This cover closes the lower end of a strain wave gear and holds the input shaft's lower bearing. Depths run downward from the face of the gear's fixed brim.

- Housing: a Ø110 register, 4 deep, centres the cover. Eight M4 screws on Ø102 pass through cover and brim into it.
- Brim: bore 87; sealed by an O-ring 89.5 × 1.5.
- Bearing: Ø47 × 7, from 0 to 7, free to slide, with a wave washer under it (46.2 outside, 41.8 inside, 1.5 when pressed, 130 N).
- Shaft: Ø34.86 track from 9 to 27, for a 35 × 47 × 7 lip seal.
- Motor plate: bolts against the underside, 21.5 down, with four M4 on Ø76, each in line with a brim screw. The cover should fit whichever way it is turned.

Grease inside, cleanroom outside. The belt pulls with 74 N at peak, plus its tension. 150 a year.

Bearing, register and brim face must run true to each other, so the cover is turned from 6061-T6 with these three cut in one chucking. The Ø109.96 rim fills the housing's register. The bearing slides in a Ø47 seat, and a Ø41 lip under it carries the wave washer. The lip seal has its own Ø47 seat, pressed in from below.

An O-ring groove 2 wide and 1.15 deep in the top face squeezes the 1.5 mm cord by 23%.

The rim is 8 mm thick for the brim screws. Below it the boss narrows to Ø88, so their heads have room, and forms the motor plate's seat. Only four M4 threads are used there, but eight are cut, 10 mm deep, one for each brim screw. The cover is then right in any of its eight positions. Black anodising finishes it.

CAD program (build123d, mm):

```python
"""Input cover.

The origin lies on the axis, at the cover's underside, with z upward: the brim's face is at z = 21.5.
Levels such as BRIM_Z and CAP_Z count from the underside of the whole stage; CAP_Z is taken off them.
"""

import math
from build123d import *

PITCH = {2.5: 0.45, 3: 0.5, 4: 0.7, 5: 0.8, 6: 1}
CORE = {2.5: 2.05, 3: 2.5, 4: 3.3, 5: 4.2, 6: 5}
CLEAR = {2.5: 2.9, 3: 3.4, 4: 4.5, 5: 5.5}  # ISO 273 medium
LEAD_IN = 0.5
PILOT_PLAY = 0.04
DOWN = (Align.CENTER, Align.CENTER, Align.MAX)


def polar(r, angle):
    return r * math.cos(math.radians(angle)), r * math.sin(math.radians(angle))


def bolt_circle(d, count, start=0):
    return [polar(d / 2, start + k * 360 / count) for k in range(count)]


PLATE_T = 7
DECK = 140
CEILING = DECK - PLATE_T
MAIN_W = 13
MAIN_TOP = CEILING - 3
MAIN_Z = MAIN_TOP - MAIN_W
SPLINE_TOP = MAIN_Z - 14
FLEX_L = 31
BRIM_D = 110
BRIM_BORE = 87
BRIM_Z = SPLINE_TOP + 1 - FLEX_L
BRIM_SCREWS = bolt_circle(102, 8, 22.5)
GLAND_D = 91
GLAND_W = 2
GLAND_DEPTH = 1.15
BALL_OD = 47
BALL_W = 7
LOWER_Z = BRIM_Z - BALL_W
WAVE_WASHER_H = 1.5
CAP_Z, CAP_FLANGE_Z, CAP_BOSS_D = LOWER_Z - WAVE_WASHER_H - 6 - BALL_W, BRIM_Z - 8, 88  # input cover
TENSION_TAPS, TENSION_TAP = bolt_circle(76, 8, 22.5), 10  # one for each brim screw, so the input cover is right in any of its eight positions


def outline(points, plane=Plane.XY):
    """A face through corners (x, y) or (x, y, radius)."""
    area = sum(a[0] * b[1] - a[1] * b[0] for a, b in zip(points, [*points[1:], points[0]]))
    with BuildSketch() as s:
        Polygon(*(p[:2] for p in (points if area > 0 else points[::-1])), align=None)
        for x, y, *radius in points:
            if radius:
                fillet(s.vertices().sort_by_distance((x, y, 0))[0], radius[0])
    return plane * s.sketch


def profile(z0, *corners):
    """Half section of a turned piece over its datum z0, from corners (diameter, level) or (diameter, level, chamfer), as (radius, z)."""
    plain, points = [Vector(c[0] / 2, c[1] - z0) for c in corners], []
    for k, (p, c) in enumerate(zip(plain, corners)):
        points += [p + (plain[n % len(plain)] - p).normalized() * c[2] for n in (k - 1, k + 1)] if len(c) > 2 else [p]
    return [(round(p.X, 3), round(p.Y, 3)) for p in points]


def face_at(z, points, way=1):
    """Places on a level face that looks up (1) or down (-1)."""
    return Locations(*(Location((x, y, z), (0 if way > 0 else 180, 0, 0)) for x, y in points))


def bored(d, depth):
    Cylinder(d / 2, depth, align=DOWN, mode=Mode.SUBTRACT)


def blind_tapped(m, depth):
    bored(m, depth)
    bored(CORE[m], depth + 3 * PITCH[m])


C = LEAD_IN
INPUT_COVER = profile(CAP_Z, (BALL_OD, CAP_Z, C), (CAP_BOSS_D, CAP_Z, C), (CAP_BOSS_D, CAP_FLANGE_Z), (BRIM_D - PILOT_PLAY, CAP_FLANGE_Z, 0.3), (BRIM_D - PILOT_PLAY, BRIM_Z, C),
                      (BRIM_BORE - 1, BRIM_Z, 0.3), (BRIM_BORE - 1, BRIM_Z - 1), (BALL_OD, BRIM_Z - 1, C), (BALL_OD, LOWER_Z - WAVE_WASHER_H), (BALL_OD - 6, LOWER_Z - WAVE_WASHER_H),
                      (BALL_OD - 6, CAP_Z + BALL_W), (BALL_OD, CAP_Z + BALL_W))


def gland(z, way):
    """The O-ring's groove, in a face that looks up (1) or down (-1)."""
    return outline([((GLAND_D + u * GLAND_W) / 2, z - way * v * GLAND_DEPTH) for u, v in ((-1, 0), (1, 0), (1, 1), (-1, 1))], Plane.XZ)


with BuildPart() as p:
    revolve(outline(INPUT_COVER, Plane.XZ), Axis.Z)
    revolve(gland(BRIM_Z - CAP_Z, 1), Axis.Z, mode=Mode.SUBTRACT)
    with face_at(BRIM_Z - CAP_Z, BRIM_SCREWS):
        bored(CLEAR[4], BRIM_Z - CAP_FLANGE_Z)
    with face_at(0, TENSION_TAPS, -1):
        blind_tapped(4, TENSION_TAP)

result = p.part
```
